A toy tank's ball magazine is filled through a hole in the turret roof, and this lid, made to look like a commander's cupola, closes it by hand without a tool. Measured from the roof's seat, the hole is 17 mm across and the roof 1.4 thick; two opposite notches, 3.7 wide and 19.1 across their ends, lie 30° anticlockwise of the closed position, where a stop under the roof ends the turn. Below the roof there is free room 19.3 across, down to the magazine's rim at 3.9 under the seat, and the lid must stay shut when the tank is shaken or turned over, on 20,000 tanks a year.

A lid that locks by hand and stays tight suggests a bayonet. It is one polystyrene moulding: a 21.2 mm disc that covers the hole, with a 16.6 mm spigot reaching 2.8 down, which leaves 1.1 to the magazine's rim.

Two lugs, 3.4 wide and 18.8 across, drop through the notches and turn clockwise under the roof. Their upper faces are wedges that rise 0.35 mm. The leading end enters with 0.21 of clearance, and the trailing end pinches the roof by 0.14, so the lid tightens as it turns. A pinch of 0.04 would be too small: with ±0.05 on the roof's thickness and as much on the gap above the lugs, it would run from 0.14 down to a play of 0.06, and a loose lid can shake round to its notches. From 0.14, the same spread leaves a pinch of 0.04 at worst, and the leading end still enters with 0.11. The lids begin to grip 10 to 22° before the stop, and most won't reach it by hand. They hold where they grip, since the wedge's slope, 0.35 in 3.4 or 0.10, is well below the friction of polystyrene on itself, 0.3 or more. These faces are undercut, so two small mould slides form them.

The hatch, hinge and square sight on top give the cupola its look. The sight stands 5.4 mm high and 6.3 off the middle, where fingers can turn the lid by it. Disc, hatch and sight are hollow from below, to keep the walls thin.

The model, in FreeCAD:

```python
"""Cupola. The filler lid, which locks with a turn to the right; z = 0 is the face that sits on the roof."""

from math import radians, tan

import FreeCAD as App
import Part
from FreeCAD import Vector

WALL = 1.2
DRAFT = 1
PIN_DRAFT = 0.6  # bosses, deep bores and shallow shells
LEAD_IN = 0.3
INSIDE_R = 0.5  # inside corners of the mouldings
ROOF_Z = 72
CUPOLA_D = 21.2
CUPOLA_Z = (72.2, 75.5)
FILLER_D, FILLER_DEEP = 17, 2.8  # the cupola is the hopper's lid
BAYONET_R = 9.4
BAYONET_W = 3.4
BAYONET_WEDGE = 0.35
CUPOLA_HATCH_X, CUPOLA_HATCH_D, CUPOLA_HATCH_H = -2.6, 13.5, 2.2
CUPOLA_HINGE = (-8.2, -6), (-5.8, -3.2), 2  # x, y, height
CUPOLA_SIGHT_X, CUPOLA_SIGHT_W, CUPOLA_SIGHT_H = 6.3, 5.4, 5.4


def slope(angle):
    return tan(radians(angle))


FAR = 150


def polygon(points):
    return Part.makePolygon(points + points[:1])


def along(points, x0, x1):
    """Extrudes a (y, z) outline from x0 to x1."""
    return Part.Face(polygon([Vector(x0, y, z) for y, z in points])).extrude(Vector(x1 - x0, 0, 0))


def corners(u, v):
    return [(u[0], v[0]), (u[1], v[0]), (u[1], v[1]), (u[0], v[1])]


def grown(span, by):
    return min(span) - by, max(span) + by


def sided(span, side):
    return tuple(sorted(side * v for v in span))


def block(x, y, tip, root, draft=DRAFT):
    """A block that measures x by y at the height of its tip and widens by the draft toward its root."""
    wider = abs(tip - root) * slope(draft)
    base = polygon([Vector(u, v, root) for u, v in corners(grown(x, wider), grown(y, wider))])
    end = polygon([Vector(u, v, tip) for u, v in corners(grown(x, 0), grown(y, 0))])
    return Part.makeLoft([base, end], True, True)


def turned(points, x=0):
    """Revolves an (r, z) outline about the upright axis at x."""
    face = Part.Face(polygon([Vector(x + r, 0, z) for r, z in points]))
    solid = face.revolve(Vector(x, 0, 0), Vector(0, 0, 1), 360)
    if solid.Volume < 0:
        solid.reverse()
    return solid


def post(x, d, tip, root, draft=PIN_DRAFT):
    """A round boss or core pin, d across at its tip."""
    return turned([(0, root), (d / 2 + abs(tip - root) * slope(draft), root), (d / 2, tip), (0, tip)], x)


high, spigot = CUPOLA_Z[1] - CUPOLA_Z[0], FILLER_D / 2 - 0.2
lid = turned([(0, high), (CUPOLA_D / 2 - 0.3, high), (CUPOLA_D / 2 - 0.05, high - 0.3), (CUPOLA_D / 2, 0), (spigot, 0), (spigot, LEAD_IN - FILLER_DEEP),
              (spigot - LEAD_IN, -FILLER_DEEP), (spigot - WALL, -FILLER_DEEP), (spigot - WALL - 0.1, high - WALL), (0, high - WALL)])
lid = lid.makeFillet(INSIDE_R, [e for e in lid.Edges if e.isClosed() and abs(e.CenterOfMass.z - (high - WALL)) < 0.01])
lid = lid.cut(turned([(spigot + 0.1, 0), (spigot + 0.15, high - WALL), (CUPOLA_D / 2 - WALL, high - WALL), (CUPOLA_D / 2 - WALL + 0.1, 0)]))

# bayonet lugs, each with a wedge that tightens under the roof; the skirt is solid above them
half, grip = BAYONET_W / 2, ROOF_Z - WALL - CUPOLA_Z[0] + 0.14  # the pinch outlasts the spread of both mouldings
lugs = []
for way in (-1, 1):
    span = sided((spigot - WALL / 2, FAR), way)
    lugs.append(along([(-way * half, -FILLER_DEEP), (way * half, -FILLER_DEEP), (way * half, grip), (-way * half, grip - BAYONET_WEDGE)], *span))
    lugs.append(along(corners((-half - 0.5, half + 0.5), (0, high - WALL / 2)), *span))
envelope = turned([(0, -FILLER_DEEP), (BAYONET_R - LEAD_IN, -FILLER_DEEP), (BAYONET_R, LEAD_IN - FILLER_DEEP), (BAYONET_R, -1),
                   (CUPOLA_D / 2 - WALL / 2, -0.5), (CUPOLA_D / 2 - WALL / 2, high), (0, high)])
envelope.rotate(Vector(0, 0, 0), Vector(0, 0, 1), 90)  # keeps the seam clear of the lugs
lid = lid.multiFuse([lug.common(envelope) for lug in lugs]).removeSplitter()

r, top = CUPOLA_HATCH_D / 2, high + CUPOLA_HATCH_H
hatch = turned([(0, high - 0.5), (r + 0.05, high - 0.5), (r, top - 0.4), (r - 0.4, top), (r - 1.6, top), (r - 1.8, top - 0.3), (0, top)], CUPOLA_HATCH_X)
hinge = block(*CUPOLA_HINGE[:2], high + CUPOLA_HINGE[2], high - 0.5) if False else block(
    CUPOLA_HINGE[0], CUPOLA_HINGE[1], high + CUPOLA_HINGE[2], high - 0.5)
sight = grown((CUPOLA_SIGHT_X,) * 2, CUPOLA_SIGHT_W / 2), grown((0, 0), CUPOLA_SIGHT_W / 2)
lid = lid.fuse(hatch).fuse(hinge).fuse(block(*sight, high + CUPOLA_SIGHT_H, high - 0.5)).removeSplitter()
lid = lid.cut(post(CUPOLA_HATCH_X / 2, CUPOLA_HATCH_D - 4, top - WALL - 0.3, 0))
lid = lid.cut(block((sight[0][0] + WALL, spigot - WALL - 0.5), grown(sight[1], -WALL), high + CUPOLA_SIGHT_H - WALL, 0))

result = lid.removeSplitter()
Part.show(result)
```
